Motor and wheel of our rover are never exactly in line. We want a loose piece between them that passes 10 N m both ways and lets them sit up to 0.5 mm apart in any direction. Four a year.

Datum: the wheel's axis.
- Motor side: two lugs on x, 14.9 mm wide, from 14 to 21 mm off the axis. Between them is a 14 mm round hub. The lugs stand 3.9 mm high on a flat flange.
- Wheel side: an aluminium cap with a flat floor 4.4 mm from that flange. Its room is 46 mm across, with two slots on y, 15 mm wide and reaching 28.5 mm off the axis, with 2 mm corner radii.

Both neighbours are bare aluminium. The space is closed against sand but gets no grease after assembly. Temperatures run from 0 to 40 °C.

Sliding on aluminium without fresh grease calls for acetal. I mill it from sheet, notches and ears in one pass so that they stay square to each other.

It is a 42 mm disc, 4 mm thick, which leaves 0.4 mm along the axis. Two notches on x, 15 mm wide, take the lugs. Two ears on y, 14.9 mm wide and reaching 28 mm, run in the cap's slots. Each direction of misalignment has its own pair of flanks.

At 10 N m each lug pushes with about 300 N. The flank in contact is 5.6 mm long and just under 4 high, so it bears about 14 MPa, well within what acetal stands.

The centre hole is 15 mm, 0.5 larger all round than the hub. That leaves 4 mm of material to the notches, whose inner corners are rounded to 2 mm for the cutter and against cracks.

The part in FreeCAD (millimetres):

```python
"""Drive slider. z is the wheel's axis, with 0 at the wheel's middle: the slider lies from -40.2 to -36.2, its upper face toward the lugs' flange."""

import FreeCAD as App
import Part
from FreeCAD import Vector


def upright(shape):
    return [e for e in shape.Edges if e.BoundBox.ZLength > SLIDER_T / 2]


SLEEVE_END = -34
FLOAT = 0.5
JAW_W = 15
JAW_PLAY = 0.1
SLIDER_D, SLIDER_T, SLIDER_R, SLIDER_PLAY, NOTCH_X, EAR_Y = 42, 4, 2, 0.2, 11.5, 28
DOG_HUB = 14
DOG_FACE = SLEEVE_END - 0.8
DOG_FLANGE_T = 1.2
DOG_BACK = DOG_FACE - DOG_FLANGE_T
SLIDER_LOW = DOG_BACK - SLIDER_PLAY - SLIDER_T

ear_w = JAW_W - JAW_PLAY
disc = Part.makeCylinder(SLIDER_D / 2, SLIDER_T, Vector(0, 0, SLIDER_LOW))
ears = Part.makeBox(ear_w, 2 * EAR_Y, SLIDER_T, Vector(-ear_w / 2, -EAR_Y, SLIDER_LOW))
slider = disc.fuse(ears).removeSplitter()
slider = slider.makeFillet(SLIDER_R, [e for e in upright(slider) if abs(e.CenterOfMass.x) < JAW_W])

for x in (NOTCH_X, -NOTCH_X - SLIDER_D):
    notch = Part.makeBox(SLIDER_D, JAW_W, SLIDER_T, Vector(x, -JAW_W / 2, SLIDER_LOW))
    slider = slider.cut(notch.makeFillet(SLIDER_R, upright(notch)))

slider = slider.cut(Part.makeCylinder((DOG_HUB + 2 * FLOAT) / 2, SLIDER_T, Vector(0, 0, SLIDER_LOW)))

result = slider.removeSplitter()
Part.show(result)
```
